This shaft carries the free end of a turning frame that holds work for robot welding. All distances run along the axis from the frame-side face of the cheek plate.

- Cheek plate: 0 to 25 mm, bore 50 mm. The shaft is welded to it.
- Flange bearing: bore 60 mm, inner ring from 78 to 143 mm, load centre at 121 mm. A set screw grips the shaft.
- Copper contact disc: 58 mm across, seated square on the shaft's end at 296 mm by three M4 screws on a 47 mm circle.

Shaft and disc are pushed through the bearing together, so nothing beyond the cheek may exceed 60 mm. With all the work at this end the bearing carries 3.45 kN. The shaft turns slowly and also conducts 200 A of welding current to the disc. We build 200 a year.

Bearing load, current path and a welded end all point to one solid piece of steel. I choose S355, which welds well and is easily turned.

The journal is 59.98 mm, so that it slides through the 60 mm bearing. At the cheek it steps down to a 49.9 mm spigot, 25 mm long. The shoulder butts on the plate and sets the shaft square before welding. A 36 mm bore runs 40 mm deep from that end.

The weakest section is the hollow spigot at the shoulder. There the load gives 3,450 x 96 = 331 N m. Over about 8,900 mm³ that is 37 MPa, low enough for a rotating, welded joint.

The far end is faced at 296 mm and tapped M4, 10 mm deep, in three places for the disc. A slim chamfer leads the shaft into the bearing. Journal and end face stay unpainted, for fit and for contact.

CAD program (build123d, mm):

```python
"""Tail shaft."""

import math
from collections import namedtuple
from build123d import *

PITCH = {3: 0.5, 4: 0.7, 5: 0.8, 6: 1, 8: 1.25, 10: 1.5, 12: 1.75, 16: 2, 24: 3, 32: 1.5}
TAP_DRILL = {3: 2.5, 4: 3.3, 5: 4.2, 6: 5, 8: 6.8, 10: 8.5, 12: 10.2, 16: 14, 24: 21, 32: 30.5}
PILOT_PLAY = 0.1  # comes off every spigot
Bolts = namedtuple("Bolts", "n pcd d start", defaults=(0,))
CHEEK_T = 25
TAIL_D = 60
TAIL_SPIGOT = 50
TAIL_L = 296
SLIP_BOLTS = Bolts(3, 47, 4)
DOWN = (Align.CENTER, Align.CENTER, Align.MAX)
FLIP = Rot(180, 0, 0)


def ring(bolts, frame=Location(), z=0, flip=False):
    """The places of a bolt circle about the frame's z."""
    turns = [math.radians(bolts.start + 360 * k / bolts.n) for k in range(bolts.n)]
    return [frame * Pos(bolts.pcd / 2 * math.cos(a), bolts.pcd / 2 * math.sin(a), z) * (FLIP if flip else Location()) for a in turns]


def holes(places, d, depth):
    """Holes that go in against each place's z."""
    with Locations(*places):
        Cylinder(d / 2, depth, align=DOWN, mode=Mode.SUBTRACT)


def tapped(places, d, depth):
    """Blind threads, drilled three pitches deeper."""
    holes(places, d, depth)
    holes(places, TAP_DRILL[d], depth + 3 * PITCH[d])


def outline(points):
    """A face through the corners (x, y), or (x, y, radius) where they are rounded."""
    if sum(a[0] * b[1] - b[0] * a[1] for a, b in zip(points, [*points[1:], points[0]])) < 0:
        points = points[::-1]
    with BuildSketch(mode=Mode.PRIVATE) as plan:
        Polygon(*[p[:2] for p in points], align=None)
        for x, y, r in (p for p in points if len(p) == 3):
            fillet(plan.vertices().sort_by_distance((x, y, 0))[0], r)
    return plan.sketch


def turned(profile, place=Location(), mode=Mode.ADD):
    """Revolves the corners (radius, z) about the place's z."""
    revolve(place * (Plane.XZ * outline(profile)), Axis(place), mode=mode)


r, spigot = TAIL_D / 2 - 0.01, (TAIL_SPIGOT - PILOT_PLAY) / 2
with BuildPart() as shaft:
    turned([(18, 0), (spigot - 1, 0), (spigot, 1), (spigot, CHEEK_T), (r, CHEEK_T), (r, TAIL_L - 2), (r - 1, TAIL_L), (0, TAIL_L), (0, 40), (18, 40)])
    tapped(ring(SLIP_BOLTS, z=TAIL_L), SLIP_BOLTS.d, 10)

result = shaft.part
```
